A welding robot stands on a low steel cross, and this part joins the two. Measure from the cross's centre.

- Below: the cross is made of tubes 160 mm wide, centred on X and Y. This part is welded to it.
- Above: the robot's foot is about 371 mm square and needs a flat seat. A projection on it, 235 mm wide, reaches x = 222 and needs no support at its edge. It has four 18 mm holes at (±150, ±150) for M16 bolts, and 12 mm dowel holes at (110, −172) and (−110, 172).
- The bolts can only be turned from above; nobody can hold a nut underneath.
- A block on the cross begins at y = −205.
- Load: 3,000 N m overturning and 1,000 N m about the vertical.
- Hands meet the edges during installation.
- Indoors, with weld spatter. 600 a year.

The bolts fall outside the tubes, so the plate has to bridge 70 mm from tube to bolt. Overturning pulls each bolt with 3,000 / (2 × 0.3) = 5 kN. On a strip 100 mm wide that bends 19.6 mm of plate to 5,000 × 70 / (100 × 19.6² / 6) = 55 MPa, well under the 225 MPa at which S235 yields at this thickness.

S235 welds readily and is laser-cut from 20 mm plate. The missing 0.4 mm is ground off after welding, which restores a flat seat. The same thickness takes M16 threads right through, so no nuts are needed. Two reamed 12 mm holes place the foot.

The outline is 440 × 400 mm with 30 mm corners. It leaves at least 14 mm round the square foot, whose projection overhangs by 2 mm, and stops 5 mm short of the block. Both rims have a 0.5 mm chamfer for the hands. There is a 120 mm hole in the middle.

CAD program (CadQuery, mm):

```python
"""Pedestal plate."""

import cadquery as cq

LEAD = 0.5  # lead-in chamfer, and the break on milled edges that a hand meets
TOP_L = 440
TOP_W = 400
TOP_CORNER = 30
TOP_T = 19.6
FOOT_HOLES = 300
FOOT_PIN_D = 12
FOOT_PIN_AT = (110, -172)

FOOT_PINS = [FOOT_PIN_AT, (-FOOT_PIN_AT[0], -FOOT_PIN_AT[1])]

blank = (
    cq.Workplane("XY")
    .box(TOP_L, TOP_W, TOP_T, centered=(True, True, False))
    .edges("|Z")
    .fillet(TOP_CORNER)
    .faces("<Z or >Z")
    .edges()
    .chamfer(LEAD)
)

result = (
    blank.faces(">Z")
    .workplane(origin=(0, 0, TOP_T))
    .hole(120)
    .rarray(FOOT_HOLES, FOOT_HOLES, 2, 2)
    .hole(16)
    .pushPoints(FOOT_PINS)
    .hole(FOOT_PIN_D)
)
```
